An air bellows that bends one joint of a finger, lying along the back of a training glove.

- It spans two pitches of 20 mm along the cloth, its axis 11.5 mm above it. At rest the cloth bends 10 degrees in each pitch.
- Each end butts on a stop, 0.3 mm short of the span's end, and is bonded over a spigot of 10.1 mm, with a bead of 10.8 mm that should snap in behind the neck. The bead's crest lies 4.3 mm from the neck's end.
- Collars or sockets of 11.3 mm bore guide it at both ends, and a collar 7 mm long midway. They mustn't squeeze it.
- The next finger's bellows runs 22 mm away. At a fingertip, a heel 1.4 mm thick lies on the cloth and reaches 5 mm under the last folds.
- Air: 105 kPa at most, and -50 kPa. At 100 kPa it should push with at least 12 N.
- In a fist each pitch draws out by about 9 mm.
- About 220,000 closings, and as many openings, at room temperature.
- 180,000 a year.

Thrust sets the diameter. Folds of 17.5 mm outside and 10.5 at the roots, with a 0.4 mm wall, have a mean inner diameter of 13.2 mm: 137 mm2 and 13.7 N at 100 kPa. That leaves 4.5 mm to the next bellows and 2.75 mm to the cloth, or about 1.2 mm to the heel at a fingertip.

It must stretch far and often, so I blow it from a copolyester elastomer of 42 Shore D. Each pitch has five folds with round crests. Fatigue life is to be tested.

It is moulded in its resting bend, 20 degrees in all, so a vented finger returns to that curve. The bow is only 2 mm, so the hot tube still hangs inside the mould.

Blown necks come out thick and uneven, so they are reamed to 9.5 mm. They then stretch 6% over the spigot and swell to 11.05 mm, which clears the collar. Between the two sets of folds a plain band of 10.5 mm, 7 mm long, lies in the middle collar. The model bores it to 9.5 mm too, but no such reamer gets there through the bent folds: it stays 1.6 to 1.9 mm thick, with a bore of about 7 mm, which still lets the air through.

The model, in build123d:

```python
"""Easy bellows."""

import math
from build123d import *

PITCH, EASY, CURLED = 20, 10, 40
AXIS_H = 11.5
CREST_D, CREST_R, FOLDS = 17.5, 1, {EASY: 5, CURLED: 6}
NECK_D, NECK_BORE, VALLEY_LAND, FOLD_WALL = 10.5, 9.5, 0.5, 0.4  # the necks are blown 1.6 to 1.9 thick, and reamed
BELLOWS = {"Easy": (EASY, EASY), "Curled": (EASY, CURLED), "Short": (CURLED,)}  # the lengths of each bellows, from neck to neck
MOULD_LEAN = {"Easy": 0, "Curled": 5, "Short": 5}  # from the line through its necks, so that the hot tube hangs inside its bow
LINK_STOP = 0.6
ANCHOR_L = 7
NECK_R = NECK_D / 2
HALF_FOOT, SPAN = ANCHOR_L / 2, PITCH - ANCHOR_L  # the cloth lies flat under each anchor and bends between them


def bend_radius(angle):
    return SPAN / math.radians(angle)


def bent(radius, angle):
    """The step along cloth that bends away from its top face."""
    return Pos(0, 0, -radius) * Rot(0, angle, 0) * Pos(0, 0, radius)


def course(bends):
    """Cloth under lengths of folds, as stretches of (length, bend)."""
    return [stretch for angle in bends for stretch in ((HALF_FOOT, 0), (SPAN, angle), (HALF_FOOT, 0))]


def along(stretches, distance):
    """The place on the cloth's top face at a distance from its start; it runs on flat past both ends."""
    at = Pos(min(distance, 0), 0)
    for length, angle in stretches:
        run, distance = min(max(distance, 0), length), distance - length
        at = at * (bent(length / math.radians(angle), angle * run / length) if angle else Pos(run, 0))
    return at * Pos(max(distance, 0), 0)


def across(at):
    """The plane square to x at a place, with y to the side and z up."""
    return Plane(at * Plane.YZ.location)


def spot(at, x=0, y=0, z=0):
    return tuple((at * Pos(x, y, z)).position)


def way(at, x=0, y=0, z=0):
    return tuple((at * Pos(x, y, z)).position - at.position)


def chord(kind):
    """The cloth under a bellows' first neck, seen from the bellows, whose x is the line of the hot tube that it is blown from."""
    far = spot(along(course(BELLOWS[kind]), PITCH * len(BELLOWS[kind])), z=AXIS_H)
    return Rot(0, math.degrees(math.atan2(far[2] - AXIS_H, far[0])) + MOULD_LEAN[kind], 0) * Pos(0, 0, -AXIS_H)


def fold(angle, wall):
    """One fold about x, with a round crest, as wide as the inside of its bend allows."""
    half = (SPAN + (AXIS_H - NECK_R) * math.radians(angle)) / FOLDS[angle] / 2 - VALLEY_LAND / 2
    centre, crest, foot = CREST_D / 2 - CREST_R, CREST_R - wall, NECK_R - 1.5 * FOLD_WALL
    lean = math.atan((half - CREST_R) / (centre - NECK_R)) * 0.97
    top = (crest * math.cos(lean), centre + crest * math.sin(lean))
    base = top[0] + (top[1] - foot) * math.tan(lean)
    with BuildPart() as part:
        with BuildSketch():
            with BuildLine():
                ThreePointArc(top, (0, centre + crest), (-top[0], top[1]))
                Polyline((-top[0], top[1]), (-base, foot), (-base, 0), (base, 0), (base, foot), top)
            make_face()
        revolve(axis=Axis.X)
    return part.part


def bellows_skin(kind, wall=0.0, bore=NECK_D):
    """The outside of a bellows or, with its folds' wall and its necks' bore, the room inside."""
    bends, at = BELLOWS[kind], chord(kind) * Pos(LINK_STOP / 2, 0)
    folds = {angle: fold(angle, wall) for angle in bends}
    flats, crests = [HALF_FOOT - LINK_STOP / 2, *[ANCHOR_L] * (len(bends) - 1), HALF_FOOT - LINK_STOP / 2], []
    with BuildPart() as part:
        for flat, angle in zip(flats, (*bends, 0)):
            with BuildSketch(across(at * Pos(0, 0, AXIS_H))):
                Circle(bore / 2)
            extrude(amount=flat)
            at = at * Pos(flat, 0)
            if angle:
                radius = bend_radius(angle)
                with BuildSketch(across(at * Pos(0, 0, AXIS_H))):
                    Circle(NECK_R - wall)
                revolve(axis=Axis(spot(at, z=-radius), way(at, y=1)), revolution_arc=angle)
                crests += [at * bent(radius, angle * (k + 0.5) / FOLDS[angle]) * Pos(0, 0, AXIS_H) * folds[angle] for k in range(FOLDS[angle])]
                at = at * bent(radius, angle)
        add(crests)
    return part.part


kind = "Easy"

outside, inside = bellows_skin(kind), bellows_skin(kind, FOLD_WALL, NECK_BORE)
with BuildPart() as part:
    add(outside)
    add(inside, mode=Mode.SUBTRACT)

result = part.part
```
